Wires run through the middle of a robot joint whose rotor spins round them at 3,030 rpm. This part shields them. It also turns with the joint's output and carries that angle back to a sensor at the far end.

Measure from the inner face of the output flange. The flange has an 11.5 mm bore, 6.5 mm long, behind that face. The rotor's bore is 13.5 mm at its narrowest. A magnetic code ring, 12 mm bore and 4 mm high, sits at 102.5 to 106.5 mm. It must shift 0.7 mm either way for setting, then be locked by an M2 set screw at its mid-height. A ball bearing of 12 mm bore follows from 107.3 to 112.3, and a fixed lid lies at 112.6. Leads pass with plugs on and need 9 mm clear. The load is only the sensor ring and bearing drag. 9,000 a year.

Between a 9 mm passage and a 13.5 mm spinning bore there is room only for a thin tube. Drawn 6061-T6 tube is close to size already, so it is turned just where it fits something. The bore is 9.5 mm and the body 12.5 mm, which leaves 0.5 mm all round to the rotor and a wall of 1.5 mm.

The seat is 11.54 mm, 0.04 mm over the flange's bore, so a press fit carries the small torque. Its shoulder stops on the flange's inner face and fixes every length from there.

At 101.8 mm the tube steps down to 11.99 mm for ring and bearing. The step lies 0.7 mm below the ring's nominal place, which gives the downward setting travel. A flat, 0.3 mm deep and 3 mm long, takes the set screw, so its burr can't jam the ring. The tube ends at 111.8 mm, 0.8 mm short of the lid.

The model, in FreeCAD:

```python
"""Large cable axle. z runs along the joint's axis toward the sensor; the output flange's inner face, from which the lengths are measured, lies at z = -63.2."""

import FreeCAD as App
import Part
from FreeCAD import Vector
import math

CENTRING = 0.005  # the tip's radius under the bores of code ring and bearing
PRESS = 0.02  # a pressed shaft's radius over its bore's
SCREW_FLAT = (0.3, 3)  # under a set screw: deep, wide
OUT = 67.7
SPIGOT_H = 2
DECK = 21
STANDOFFS = (15, 10, 6)
BOARD_T, PLATE_T = 1.6, 1.5
BOARD_Z = STANDOFFS[0]
BOARD_TOP = BOARD_Z + BOARD_T
PLATE_Z = BOARD_TOP + STANDOFFS[1]
PLATE_TOP = PLATE_Z + PLATE_T
READ_HEAD = (4, 6, 1.5)
MAGNET_GAP = 0.2
MAGNET_T = 4
MAGNET_Z = BOARD_TOP + READ_HEAD[2] + MAGNET_GAP
RING_TRAVEL = 0.7  # either way along the axle: the code ring is laid on a shim on its read head, and then locked
AXLE_D, AXLE_BORE, AXLE_SEAT, AXLE_GRIP, AXLE_BEARING = 12.5, 9.5, 11.5, 6.5, (12, 21, 5)  # the leads pass with their plugs on
AXLE_TIP, AXLE_TOP = AXLE_BEARING[0], PLATE_TOP - 0.5  # its end stays clear of the wire bush's lid

# levels along the joint's axis
AXLE_END = -OUT - SPIGOT_H


def chamfered(corners):
    """Corners (r, z) or (r, z, chamfer) as plain points."""
    points = []
    for k, (r, z, *c) in enumerate(corners):
        near = [corners[k - 1][:2], corners[(k + 1) % len(corners)][:2]]
        points += [(r + (p[0] - r) * c[0] / math.dist(p, (r, z)), z + (p[1] - z) * c[0] / math.dist(p, (r, z))) for p in near] if c else [(r, z)]
    return points


def section(corners):
    """Half a section through the z axis, to revolve."""
    points = [Vector(r, 0, z) for r, z in chamfered(corners)]
    return Part.Face(Part.makePolygon(points + points[:1]))


def screw_flat(r, z):
    deep, wide = SCREW_FLAT
    return Part.makeBox(2 * deep, r, wide, Vector(r - deep, -r / 2, z - wide / 2))


def cable_axle_profile():
    seat, tip, shoulder, step, top = AXLE_SEAT / 2 + PRESS, AXLE_TIP / 2 - CENTRING, AXLE_END + AXLE_GRIP, DECK + MAGNET_Z - RING_TRAVEL, DECK + AXLE_TOP
    return [(AXLE_BORE / 2, AXLE_END, 0.3), (seat, AXLE_END, 0.3), (seat, shoulder), (AXLE_D / 2, shoulder), (AXLE_D / 2, step), (tip, step),
            (tip, top, 0.3), (AXLE_BORE / 2, top, 0.3)]


axle = section(cable_axle_profile()).revolve(Vector(0, 0, 0), Vector(0, 0, 1), 360)

result = axle.cut(screw_flat(AXLE_TIP / 2, DECK + MAGNET_Z + MAGNET_T / 2))
Part.show(result)
```
